The front plate of a hand-sized gripper closes its body and carries the front ends of the fingers' four lower pivots. It lies on a Y-shaped housing, 43 mm wide at the stem, 90 mm at the shoulders and 97 mm high. Measured from the middle of the base, the housing has M2.5 threads at x = ±18, z = 3 and 52.5, and at x = ±8, z = 94, with 2 mm dowels standing 1.5 mm proud at (0, 94) and (18, 6.7). Pivot bushes of 6 mm, loaded to 95 N each, sit at x = ±30, z = 81 and x = ±40, z = 79. Two things reach 1.3 mm past the joint face: a sliding shoe 6 mm wide, from z = 56.8 to 90, pressing sideways with up to 57 N, and a guide's tongue, up to 19 mm wide, from z = 49.5 to 54, pushing upward with up to 70 N. Mass counts, as the gripper rides on a light arm; 800 are needed yearly.

A plate 2.5 mm thick is enough to seat the bushes and still take grooves for the shoe and the tongue. Both grooves are 1.4 mm deep, which clears the 1.3 mm reach and leaves 1.1 mm of metal. The shoe's way is 6.1 mm wide, for 0.1 mm of play.

The plate is milled from 6061-T6 and anodised. Pockets 1.3 mm deep in the stem and shoulders take out about 8 g, while full thickness stays round the pivots, screws and edges.

The dowel holes are 2.02 mm, so the cover slides on by hand. The dowels are 89 mm apart, which keeps the front pivot holes square to the rear ones. Six counterbores, 5 mm wide and 0.8 mm deep, partly sink the button heads and leave 1.7 mm of plate under them.

The model, in CadQuery:

```python
"""Cover, seen from the front with x to the right. The brief's height z is y here; the joint face is z = 0 and the outer face is up."""

import math
import cadquery as cq

STEM_W = 43
PLATE_T = 2.5
SHOULDER_W, CROWN_Z, CROWN_W = 90, 97, 20
BASE_R, LOBE_R, BLEND_R = 3, 8, 18
LOBE_Z = (78, 81)
EDGE = 0.4
COVER_SCREWS = [(side * x, z) for x, z in ((18, 3), (18, 52.5), (8, 94)) for side in (-1, 1)]
COVER_SINK_D, COVER_SINK = 5, 0.8
COVER_DOWELS = [(0, 94), (18, 6.7)]
COVER_DOWEL_RISE = 1.5
WAY_DEPTH, WAY_Z, WAY_R, GUIDE_WAY_L = 1.4, (56, 90.7), 2.1, 26
PLATE_POCKET, PLATE_POCKET_R = 1.3, 3.5
STEM_POCKET, SHOULDER_POCKET = (28, 5, 47.5), [(5, 56), (14, 56), (25, 72), (25, 87), (5, 91)]
PIVOT_A, PIVOT_B = (30, 81), (40, 79)
PIVOTS = [(side * x, z) for side in (1, -1) for x, z in (PIVOT_A, PIVOT_B)]
PIVOT_HOLE_D = 6
SLIP = 0.02
SOFT_RUN = 0.1  # the clearance of milled acetal, which holds its size less well than metal and grows more when warm
LEAD_IN = 0.3  # the chamfer at a seat's mouth
SHOE_W = 6
GUIDE_Z = 49.5
GUIDE_H = 4.5
DOWEL_D = 2
CLEAR = {1.6: 1.8, 2: 2.2, 2.5: 2.7}  # ISO 273: medium for M1.6, fine for M2 and M2.5


def polar(radius, angle, centre=(0, 0)):
    return centre[0] + radius * math.cos(math.radians(angle)), centre[1] + radius * math.sin(math.radians(angle))


def bearing_to(start, end):
    return math.degrees(math.atan2(end[1] - start[1], end[0] - start[0]))


def seat(d, depth):
    """The sizes of a bore with a lead-in at its mouth."""
    return d, d + 2 * LEAD_IN, 90, depth


def body():
    """The Y of the cover, which is also the housing's."""
    stem, lobe_x = STEM_W / 2, SHOULDER_W / 2 - LOBE_R
    low, high, crown = (lobe_x, LOBE_Z[0]), (lobe_x, LOBE_Z[1]), (CROWN_W / 2, CROWN_Z)
    blend = (stem + BLEND_R, low[1] - math.sqrt((LOBE_R + BLEND_R) ** 2 - (stem + BLEND_R - lobe_x) ** 2))
    armpit = polar(LOBE_R, bearing_to(low, blend), low)
    shoulder = polar(LOBE_R, bearing_to(high, crown) - math.degrees(math.acos(LOBE_R / math.dist(high, crown))), high)
    return (
        cq.Workplane("XY")
        .lineTo(stem - BASE_R, 0)
        .radiusArc((stem, BASE_R), -BASE_R)
        .lineTo(stem, blend[1])
        .radiusArc(armpit, BLEND_R)
        .radiusArc((SHOULDER_W / 2, low[1]), -LOBE_R)
        .lineTo(SHOULDER_W / 2, high[1])
        .radiusArc(shoulder, -LOBE_R)
        .lineTo(*crown)
        .lineTo(0, CROWN_Z)
        .close()
        .extrude(PLATE_T)
        .mirror("YZ", union=True)
        .edges("|Z")
        .edges(">Y")
        .fillet(LOBE_R)
    )


def upright(width, start, end, radius, depth):
    """A rounded rectangle on the centre line."""
    return (
        cq.Workplane("XY")
        .center(0, (start + end) / 2)
        .rect(width, end - start)
        .extrude(depth)
        .edges("|Z")
        .fillet(radius)
    )


def ways():
    """The way of the sliding shoe, and the groove that backs the guide's tongue."""
    guide_way = (
        cq.Workplane("XY")
        .center(0, GUIDE_Z + GUIDE_H / 2)
        .slot2D(GUIDE_WAY_L, GUIDE_H + SOFT_RUN)
        .extrude(WAY_DEPTH)
    )
    return upright(SHOE_W + SOFT_RUN, *WAY_Z, WAY_R, WAY_DEPTH).union(guide_way)


def cover_pockets():
    shoulder_pockets = (
        cq.Workplane("XY")
        .polyline(SHOULDER_POCKET)
        .close()
        .extrude(PLATE_POCKET)
        .edges("|Z")
        .fillet(PLATE_POCKET_R)
        .mirror("YZ", union=True)
    )
    return upright(*STEM_POCKET, PLATE_POCKET_R, PLATE_POCKET).union(shoulder_pockets)


# The joint face seen from behind: its y runs down the cover
joint_face = cq.Workplane(cq.Plane(origin=(0, 0, 0), xDir=(1, 0, 0), normal=(0, 0, -1)))
outer_face = cq.Workplane("XY", origin=(0, 0, PLATE_T))

cover = body().faces(">Z").edges().chamfer(EDGE).cut(cover_pockets()).cut(ways())
cover = (
    cover.copyWorkplane(joint_face)
    .pushPoints([(x, -y) for x, y in PIVOTS])
    .cskHole(*seat(PIVOT_HOLE_D, PLATE_T))
)
cover = (
    cover.copyWorkplane(joint_face)
    .pushPoints([(x, -y) for x, y in COVER_DOWELS])
    .cskHole(*seat(DOWEL_D + SLIP, COVER_DOWEL_RISE + 0.3))
)
cover = (
    cover.copyWorkplane(outer_face)
    .pushPoints(COVER_SCREWS)
    .cboreHole(CLEAR[2.5], COVER_SINK_D, COVER_SINK, PLATE_T)
)

result = cover
```
